Stones and spray must be kept off the slewing ring under a robot's turntable, a disc of S355 steel 372 mm across and 9.5 mm thick whose top lies 46 mm above the deck. The ring is 300 mm across, and the gap between its two halves lies 33 mm above the deck; lifting lugs on the deck rise to 17 mm and pass under the disc's rim as it turns. The guard turns with the disc, carries no load beyond knocks, and is needed 30 times a year.

A hoop round the disc's edge does the job without touching the ring. It is 25 mm high and flush with the disc's top, so its lower edge hangs 46 − 25 = 21 mm above the deck. That covers the ring's gap by 12 mm and clears the lugs by 4 mm.

I cut a strip of 2.66 mm S355 by laser, roll it to 372 mm inside and weld it to the disc, which is the same steel. The strip stops 0.2° short of a full circle. That leaves a 0.65 mm gap for the seam weld, and lets the hoop be drawn tight on the disc. Turning the ring from plate would waste nearly all of the plate.

CAD program (CadQuery, mm):

```python
"""Skirt. z = 0 is its lower edge, 21 mm above the deck."""

import cadquery as cq

SHEET_2_7 = 2.66
TABLE_D = 372
SKIRT_H = 25
SKIRT_ARC = 359.8


r = TABLE_D / 2
result = (
    cq.Workplane("XZ")
    .moveTo(r, 0)
    .rect(SHEET_2_7, SKIRT_H, centered=False)
    .revolve(SKIRT_ARC, (0, 0, 0), (0, 1, 0))
)
```
